Background: the swinging half of a two-finger claw is a frame, a flat plate screwed to it, and this stem, which hangs from the plate and holds a tip. Datum: the frame's edge, where the stem begins, at the plate's face; x along the finger, in mm.

- Plate: lies along the stem's back, with M2 holes at x 3.5 and 11.5, y ±8. Round each hole a dowel 3.72 across stands 1 high. Screws come from the plate's side.
- Tip: shoulder at x 31.5, back level with the plate's face. Its tapered tongue is 17 long, 25.3 wide and 7.8 high, and starts 1.9 below the back.
- Two sprung pips, 2.1 across, at x 25.5, y ±8.9.
- A 9 wide groove runs along the middle of the tongue's gripping side; the tip must fit one way only.
- A stalled claw pushes 17 N toward the plate's side at x 54.
- 500 a year.

Four screws have to be fixed inside a closed stem, where no finger can hold a nut. The tongue ends at x 14.5, so the space behind it is free. There I put blind slots under the back, 4.2 mm wide and 2.6 mm high. Two nuts are pushed in from the root and two through the tip's socket. At the end of its slot each lies under its hole and cannot turn.

The dowel seats are 4.0 mm across, because four dowels must enter at once. Sunk 1 mm into a 2 mm back, they leave 1 mm of plastic under the nuts. That is the spot to test at 17 N.

The rest is a hollow ABS moulding, 30 × 11.5 mm, drawn along its length. It has a heel at the root, a key for the tongue's groove and two snap holes for the pips, formed by a slide.

The model, in CadQuery:

```python
"""Moving finger."""

import math
import cadquery as cq

PITCH = 8
DRAFT = 0.6
SLOPE = math.tan(math.radians(DRAFT))
M2_HOLE = 2.2
NUT_AF = 4
NUT_POCKET = 4.15
SEAT = 2  # depth of the heel's pockets at their lower end
FRAME_HALF = 12.5
DOWEL_H = 1
DOWEL_SEAT = 4  # wide enough for all four dowels to go in at once
FINGER_HALF, FINGER_T, FINGER_L, FINGER_WALL, FINGER_EDGE = 15, 11.5, 31.5, 1.8, 1.9
FINGER_FOOT_T = 3.5
FINGER_GUSSET = 5.5
FINGER_HEEL = 25.5
FINGER_BEVEL = 5
TIP_T = 6
FLUTE_Y, PIP_BACK = 8.9, 6
TONGUE_L = 17
SOCKET_HALF, KEY_W, KEY_H, KEY_END, NUT_WAY = FINGER_HALF - FINGER_WALL - 0.6, 1.8, 2.5, 26, 2.6


def mirrored(points):
    """A closed outline from its half above the X axis."""
    return [*points, *[(x, -y) for x, y in reversed(points)]]


def finger_socket(floor):
    """The room in a finger's stem, which takes the tip's tongue."""
    room = (
        cq.Workplane("YZ", origin=(FINGER_L, 0, -FINGER_T / 2))
        .rect(2 * SOCKET_HALF, FINGER_T - 2 * FINGER_WALL)
        .extrude(floor - FINGER_L, taper=DRAFT)
    )
    # this key runs in the tip's middle flute, and stops a tip that is upside down
    key = (
        cq.Workplane("YZ", origin=(floor, 0, FINGER_WALL - FINGER_T))
        .rect(KEY_W, 2 * KEY_H)
        .extrude(KEY_END - floor, taper=DRAFT)
    )
    return room.cut(key)


def finger_roof(x):
    """The stem's back thickens toward the root by the core's draft."""
    return FINGER_WALL + (FINGER_L - x) * SLOPE


def finger_cores():
    """Pockets in the root face that core out the heel's gusset. A toe would need a second pair; this finger has none."""
    z, deep = 0.1 - FINGER_T, 5.2
    side_view = (
        cq.Workplane("XZ")
        .polyline([(0, z), (deep, z - 0.1), (deep, z - 1.1), (SEAT, z - 4.3), (0, z - 4.4)])
        .close()
        .extrude(FINGER_HALF, both=True)
    )
    return (
        cq.Workplane("YZ")
        .rarray(FINGER_HALF - 0.7, 1, 2, 1)
        .rect(FINGER_HALF - 2.5, 2 * FINGER_HEEL)
        .extrude(PITCH, taper=1)
        .intersect(side_view)
    )


def finger_stem(back_edge, edge_from):
    """The stem with its heel; back_edge closes the side view round the root."""
    lean, mouth = FINGER_L * SLOPE, FINGER_L - FINGER_BEVEL
    side = [(0, -FINGER_HEEL), (FINGER_FOOT_T, -FINGER_HEEL + 0.2), (FINGER_FOOT_T, -FINGER_T - FINGER_GUSSET), (FINGER_FOOT_T + FINGER_GUSSET, -FINGER_T - lean),
            (mouth, -FINGER_T), (FINGER_L, -TIP_T), (FINGER_L, 0), *back_edge]
    plan = (
        cq.Workplane("XY")
        .polyline(mirrored([(FINGER_L, FINGER_HALF), (0, FINGER_HALF + lean)]))
        .close()
        .extrude(2 * FINGER_HEEL, both=True)
    )
    edges = (
        cq.Workplane("YZ", origin=(edge_from, 0, 0))
        .rarray(2 * FINGER_HALF, 1, 2, 1)
        .polygon(4, 2 * FINGER_EDGE)
        .extrude(FINGER_L)
    )
    return (
        cq.Workplane("XZ")
        .polyline(side)
        .close()
        .extrude(2 * FINGER_HALF, both=True)
        .intersect(plan)
        .cut(edges)
        .cut(finger_socket(FINGER_FOOT_T))
        .cut(finger_cores())
    )


FINGER_PLATE_X = PITCH - FRAME_HALF + 2 * PITCH  # the link plate's last row of holes, from the finger's root
PLATE_BOLTS = [(x, y) for x in (FINGER_PLATE_X - PITCH, FINGER_PLATE_X) for y in (PITCH, -PITCH)]
PIPS = [(FINGER_L - PIP_BACK, y) for y in (FLUTE_Y, -FLUTE_Y)]
LEDGE_END, NUT_CORNER = FINGER_L - TONGUE_L - 0.3, NUT_AF / 2 / math.cos(math.radians(30))


def nut_ways(start, end):
    """Two blind slots under the moving finger's back: a nut pushed to the end of one lies under its hole and cannot turn."""
    return (
        cq.Workplane("YZ", origin=(start, 0, -finger_roof(start) - NUT_WAY / 2))
        .pushPoints([(PITCH, 0), (-PITCH, 0)])
        .rect(NUT_POCKET + 0.05, NUT_WAY)
        .extrude(end - start, taper=DRAFT)
    )


def root_nut_ways():
    return nut_ways(0, FINGER_PLATE_X - PITCH + NUT_CORNER + 0.05)


def moving_finger_blank():
    # ledges in the socket's corners take the nuts
    ledge_h = NUT_WAY + FINGER_WALL
    ledges = (
        cq.Workplane("YZ", origin=(FINGER_FOOT_T, 0, -FINGER_WALL - ledge_h / 2))
        .rarray(2 * PITCH + 1, 1, 2, 1)
        .rect(2 * (SOCKET_HALF - PITCH - 0.4), ledge_h)
        .extrude(LEDGE_END - FINGER_FOOT_T, taper=DRAFT)
    )
    return (
        finger_stem([(0, 0)], 0)
        .union(ledges)
        .cut(root_nut_ways())
        .cut(nut_ways(LEDGE_END, FINGER_PLATE_X - NUT_CORNER - 0.05))
    )


finger = (
    moving_finger_blank()
    .copyWorkplane(cq.Workplane("XY"))
    .pushPoints(PIPS)
    .hole(M2_HOLE, FINGER_WALL + 1)
    .pushPoints(PLATE_BOLTS)
    .cboreHole(M2_HOLE, DOWEL_SEAT, DOWEL_H, FINGER_WALL + 1)
)

result = finger
```
